Each of a small quadcopter's four folding arms is closed from below by this black piece, which also bears the arm's lower pivot, shields the motor and stands on the ground. From the pivot's axis and the joint with the upper arm (z 0), the body's ring has an 8.4 mm bore from z -4.9 to -6.2; its stop rib, 1.6 mm high and 18° wide, meets the open arm at 250° from the arm's line with up to 110 mN m, and the arm folds 100°. The motor, 7 mm across, stands 20 mm out with its end at z -8.7 and needs air; the ground is at z -15.5. The upper arm's pod is 10.5 mm across, with a catch 1.8 mm wide, 5.7 mm from the motor's axis and 2.1 mm high, and a 3 mm pivot pin enters 0.8 mm, drawn by a 1.4 x 5 mm screw from below. Two 0.5 mm leads leave behind the pivot. 800,000 a year.

Bearing, motor cup and foot can all be drawn along the pivot's axis, so one ABS moulding with 0.95 mm walls makes them without slides.

The 8.2 mm journal has 0.2 mm of play in its ring. Through it runs a well for the screw's head. A slot in the hub's foot spans 120°: 18° for the rib, 100° for the fold and 2° spare.

At the motor end, two windows cool the can. Four ribs centre it, and their ledges stand 0.6 mm below its end, so they catch it if it is pushed out and allow for longer cans. A small ball under the cup is the foot.

A loop outside the pod springs over the upper arm's catch and saves a screw. The hub is open at the back over 84° for the leads. The loop's bar is short and stiff, so its snap is to be tested.

The part in CadQuery (millimetres):

```python
"""Lower arm. The pivot's axis is the origin and the rotor lies along +x; z counts from the ground, so the joint with the upper arm (the brief's z 0) is at SEAM, 15.5."""

import math
import cadquery as cq

ARM = 20  # fold pivot to rotor
FOLD = 100
WALL = 1.1
ARM_WALL = 0.95
DRAFT = 1
PLAY = 0.05  # a side, between pieces that stand still
SEAM, FRAME_H = 15.5, 6.2
RING_H = 4.9
HUB_ROOM_R = 5.65
BAND_R = 7
STOP_AT, STOP_SWEEP, STOP_H = 250, 18, 1.6  # a rib on the body's ring stops the open arm, together with the end of a band on the body that meets the tube's side
STOP_SPARE = 2  # degrees of the rib's slot that stay free when the arm is folded
RIB_T = 0.95
HUB_R = 5.4
HUB_FOOT_R = 5
HUB_H = 4.75
JOURNAL_R, JOURNAL_H = 4.1, 5.95
TUBE_ROOT_R, TUBE_TIP_R = 4.45, 3.15  # at the pivot's and the rotor's axis
BLEND = 0.4  # where the tube meets hub and pod
PIN_R = 1.5
PIN_SINK = 0.8
WELL_R, WELL_Z = 1.65, 13.7
LEAD_SLOT_FROM, LEAD_SLOT_SWEEP, LEAD_SLOT_Z = 108, 84, 13.6
POD_R = 5.25
CUP_Z, CUP_FLAT_R, CUP_KNEE_Z, CUP_KNEE_R = 3.8, 3.9, 6.5, 5.1
CUP_RIB_TOP, CUP_LEDGE_R, MOTOR_END_GAP = 10.5, 2.4, 0.6  # the ledges leave room for cans up to 16.5 long
FOOT_R = 1.05
WINDOW_W, WINDOW_Y, WINDOW_TOP = 3.6, 2.7, 8.6
LOOP_R, LOOP_SWEEP, LOOP_GAP_SWEEP, LOOP_FOOT, LOOP_BAR_Z, LOOP_TOP = 6.45, 78, 56, 13, 17.7, 18.8
MOTOR_R = 3.5
MOTOR_Z = 6.8
BIG_SCREW = 1.4
LOWER_RING_Z = SEAM - RING_H
BOSS_R = WELL_R + ARM_WALL - 0.1


def level(z):
    return cq.Workplane("XY", origin=(0, 0, z))


def lean(height, angle=DRAFT):
    return height * math.tan(math.radians(angle))


def polar(radius, angle):
    return radius * math.cos(math.radians(angle)), radius * math.sin(math.radians(angle))


def tube_radius(x):
    return TUBE_ROOT_R + (TUBE_TIP_R - TUBE_ROOT_R) * x / ARM


def edges_at(part, z):
    """The edges that lie at one height."""
    return part.edges().filter(lambda e: all(abs(e.positionAt(t).z - z) < 1e-4 for t in (0, 0.5, 1)))


def turned(points, x=0, start=0, sweep=360):
    """A section of (radius, z) points, revolved about an upright axis at x."""
    plane = cq.Plane(origin=(x, 0, 0), xDir=(*polar(1, start), 0), normal=(*polar(1, start - 90), 0))
    return cq.Workplane(plane).polyline(points).close().revolve(sweep, (0, 0, 0), (0, 1, 0))


def tube(grow=0.0, start=0, end=ARM):
    """The arm's tapered tube along x, at the seam."""
    return (
        level(SEAM)
        .polyline([(start, 0), (end, 0), (end, tube_radius(end) + grow), (start, tube_radius(start) + grow)])
        .close()
        .revolve(360, (0, 0, 0), (1, 0, 0))
    )


def lead_slot():
    """The opening in the hub's back by which the motor leads leave."""
    return turned([(JOURNAL_R, LEAD_SLOT_Z), (HUB_ROOM_R, LEAD_SLOT_Z), (HUB_ROOM_R, SEAM), (JOURNAL_R, SEAM)], start=LEAD_SLOT_FROM, sweep=LEAD_SLOT_SWEEP)


def stop_sector(section, sweep):
    """A turned section between two drafted faces; the anticlockwise one is the face of the open arm's stop."""
    return (
        level(LOWER_RING_Z)
        .polyline([(0, 0)] + [polar(2 * BAND_R, STOP_AT - share * sweep) for share in (1, 0.5, 0)])
        .close()
        .extrude(RING_H, taper=DRAFT)
        .intersect(turned(section))
    )


def stop_slot():
    """The way of the frame's stop rib through the hub's foot."""
    top = SEAM - HUB_H + STOP_H
    return stop_sector([(JOURNAL_R, LOWER_RING_Z), (HUB_ROOM_R, LOWER_RING_Z), (HUB_ROOM_R, top), (JOURNAL_R, top)], STOP_SWEEP + FOLD + STOP_SPARE)


def hub_hollow():
    """The room in the lower arm's hub, round the screw's boss."""
    floor = SEAM - HUB_H + ARM_WALL - 0.3
    return turned([(BOSS_R, SEAM), (HUB_R - ARM_WALL, SEAM), (HUB_FOOT_R - ARM_WALL + 0.05, floor), (BOSS_R + 0.1, floor)])


def cup(inset=0.0):
    """The motor cup of the lower arm, or the room in it; it runs on past the seam."""
    floor = CUP_Z + inset * WALL / ARM_WALL
    return turned([(0, floor), (CUP_FLAT_R - inset / 2, floor), (CUP_KNEE_R - inset, CUP_KNEE_Z + inset / 3),
                   (2 * POD_R - CUP_KNEE_R - inset, 2 * SEAM - CUP_KNEE_Z), (0, 2 * SEAM - CUP_KNEE_Z)], ARM)


def pod_sector(z, sweep):
    """A wedge that opens outward from the rotor's axis."""
    x, y = polar(2 * LOOP_R, sweep / 2)
    return level(z).polyline([(ARM, 0), (ARM + x, -y), (ARM + x, y)]).close()


def windows():
    """The two cooling windows of a cup."""
    low, high = [
        cq.Sketch().rect(WINDOW_W + grow, 4 + grow).vertices().fillet(0.5).moved(cq.Location((ARM, WINDOW_Y + 2, z)))
        for z, grow in ((CUP_Z - 1, 0.3), (WINDOW_TOP, 0))
    ]
    window = cq.Workplane("XY").placeSketch(low, high).loft(ruled=True)
    return window.union(window.mirror("XZ"))


hub_foot = SEAM - HUB_H

# Loop: two legs that run out into the cup, and a slim bar; it stands high enough to spring over its barb
inner = POD_R + 2 * PLAY
loop = (
    turned([(POD_R - 0.5, LOOP_FOOT), (POD_R + 0.1, LOOP_FOOT), (LOOP_R - 0.3, LOOP_FOOT + 0.7), (LOOP_R, SEAM),
            (LOOP_R - lean(LOOP_TOP - SEAM), LOOP_TOP), (inner + 0.38, LOOP_TOP), (inner, LOOP_TOP - 0.5), (inner, SEAM), (POD_R - 0.5, SEAM)], ARM, -60, 120)
    .intersect(pod_sector(SEAM, LOOP_SWEEP).extrude(FRAME_H, both=True, taper=DRAFT))
    .cut(pod_sector(LOOP_BAR_Z, LOOP_GAP_SWEEP).extrude(-FRAME_H, taper=-0.7))
)
for z in (LOOP_BAR_Z, LOOP_TOP):
    loop = edges_at(loop, z).filter(lambda e: e.geomType() == "LINE").fillet(0.45)

# Rib: centres the can, and catches its end if it is pushed out of its seat
rib = (
    cq.Workplane("XZ")
    .polyline([(CUP_LEDGE_R - 0.1, CUP_Z + ARM_WALL / 2), (CUP_FLAT_R - 0.3, CUP_Z + ARM_WALL / 2), (CUP_KNEE_R - 0.5, MOTOR_Z),
               (CUP_KNEE_R - 0.5, CUP_RIB_TOP), (MOTOR_R + 0.5, CUP_RIB_TOP), (MOTOR_R + 0.08, CUP_RIB_TOP - 0.8), (MOTOR_R + 0.03, MOTOR_Z - MOTOR_END_GAP),
               (CUP_LEDGE_R, MOTOR_Z - MOTOR_END_GAP)])
    .close()
    .extrude(RIB_T, both=True)
    .intersect(level(CUP_Z).rect(4 * POD_R, RIB_T + 0.1).extrude(8, taper=0.7))
)

arm = (
    tube()
    .union(turned([(0, SEAM - JOURNAL_H), (JOURNAL_R - 0.3, SEAM - JOURNAL_H), (JOURNAL_R, SEAM - JOURNAL_H + 0.3), (JOURNAL_R, hub_foot),
                   (HUB_FOOT_R, hub_foot), (2 * HUB_R - HUB_FOOT_R, SEAM + HUB_H), (0, SEAM + HUB_H)], start=90))
    .union(cup())
    .edges("%BSPLINE")
    .fillet(BLEND)
    .cut(level(SEAM).box(5 * ARM, 5 * ARM, 2 * ARM, centered=(True, True, False)))
)
arm = edges_at(arm, CUP_KNEE_Z).fillet(2.5)
arm = edges_at(arm, CUP_Z).fillet(0.4)

# Foot and loop
foot = (
    cq.Workplane("XZ", origin=(ARM, 0, 0))
    .moveTo(0, 0)
    .threePointArc((FOOT_R * math.sin(math.pi / 4), FOOT_R - FOOT_R * math.cos(math.pi / 4)), (FOOT_R, FOOT_R))
    .lineTo(FOOT_R + 0.15, CUP_Z)
    .lineTo(0, CUP_Z)
    .close()
    .revolve(360, (0, 0, 0), (0, 1, 0))
)
arm = arm.union(foot).union(loop)

# Hub room round the screw's boss, lead channel, slot for the stop rib and motor room
arm = (
    arm.cut(hub_hollow())
    .cut(tube(-ARM_WALL, BOSS_R + 0.5))
    .cut(lead_slot())
    .cut(stop_slot())
    .cut(cup(ARM_WALL))
)
for angle in (45, 135, 225, 315):
    arm = arm.union(rib.rotate((0, 0, 0), (0, 0, 1), angle).translate((ARM, 0, 0)))
arm = arm.cut(windows())

# Well for the screw's head, and the pin's socket
arm = arm.cut(turned([(0, SEAM - JOURNAL_H), (WELL_R, SEAM - JOURNAL_H), (WELL_R - 0.1, WELL_Z), (BIG_SCREW / 2 + 0.1, WELL_Z),
                      (BIG_SCREW / 2 + 0.1, SEAM - PIN_SINK - PLAY), (PIN_R, SEAM - PIN_SINK - PLAY), (PIN_R + 0.05, SEAM), (0, SEAM)]))

result = arm
```
